Two of these hold an easel's back leg at its chosen angle, one on each side, so 20,000 are made a year.

- Upper end: turns on an M5 bolt through the side of a mast 18 mm thick. The bolt is 9 mm behind the mast's front face, against which the canvas lies; nothing may stand in front of that face at any angle from 13 to 68 degrees.
- Lower end: an M5 carriage bolt, 132 mm from the first, clamps the link against the edge of the leg. Its head is 13 mm across and its 5 mm square neck must be kept from turning.
- Washers are 15 mm across.
- Mast and leg are both 30 mm wide and in line.
- When the leg is knocked outward, each link is pulled with 320 N.

It lives in dry rooms and must cost very little.

A pull along a straight strip suits pine with its grain lengthwise. I use strip 16 mm wide, enough for the washers, and 9 mm thick.

The upper end is short on purpose: it reaches 9 mm past its hole's centre, which brings it level with the mast's face and no further. That is also the weakest place. The bolt could shear out a plug over two faces of 6.25 x 9 mm, and 320 N gives 2.8 MPa there.

Nothing limits the lower end, so it gets 15 mm, three bolt diameters, since the square neck is forced into its 5.5 mm hole and could split a shorter one. The whole link is 156 mm long.

Both holes are drilled in one jig, which fixes the 132 mm. The link is then held by them while a router rounds the two ends.

The part in FreeCAD (millimetres):

```python
"""Stay link."""

import FreeCAD as App
import Part
from FreeCAD import Vector

T = 18
BOLT_D = 5
BOLT_HOLE = 5.5
LINK_PITCH, LINK_W, LINK_T = 132, 16, 9
LINK_HEAD = T / 2  # beyond the bolt in the mast, so that the link stays behind the canvas
LINK_TAIL = 3 * BOLT_D  # beyond the sliding bolt, whose square neck it takes
LINK_L = LINK_HEAD + LINK_PITCH + LINK_TAIL
LINK_HOLES = [(LINK_HEAD - LINK_L / 2, 0), (LINK_L / 2 - LINK_TAIL, 0)]

r = LINK_W / 2
x = LINK_L / 2 - r
z = -LINK_T / 2
outline = Part.Wire([
    Part.LineSegment(Vector(-x, -r, z), Vector(x, -r, z)).toShape(),
    Part.Arc(Vector(x, -r, z), Vector(x + r, 0, z), Vector(x, r, z)).toShape(),
    Part.LineSegment(Vector(x, r, z), Vector(-x, r, z)).toShape(),
    Part.Arc(Vector(-x, r, z), Vector(-x - r, 0, z), Vector(-x, -r, z)).toShape(),
])
link = Part.Face(outline).extrude(Vector(0, 0, LINK_T))
for hx, hy in LINK_HOLES:
    link = link.cut(Part.makeCylinder(BOLT_HOLE / 2, LINK_T + 2, Vector(hx, hy, z - 1)))

result = link
Part.show(result)
```
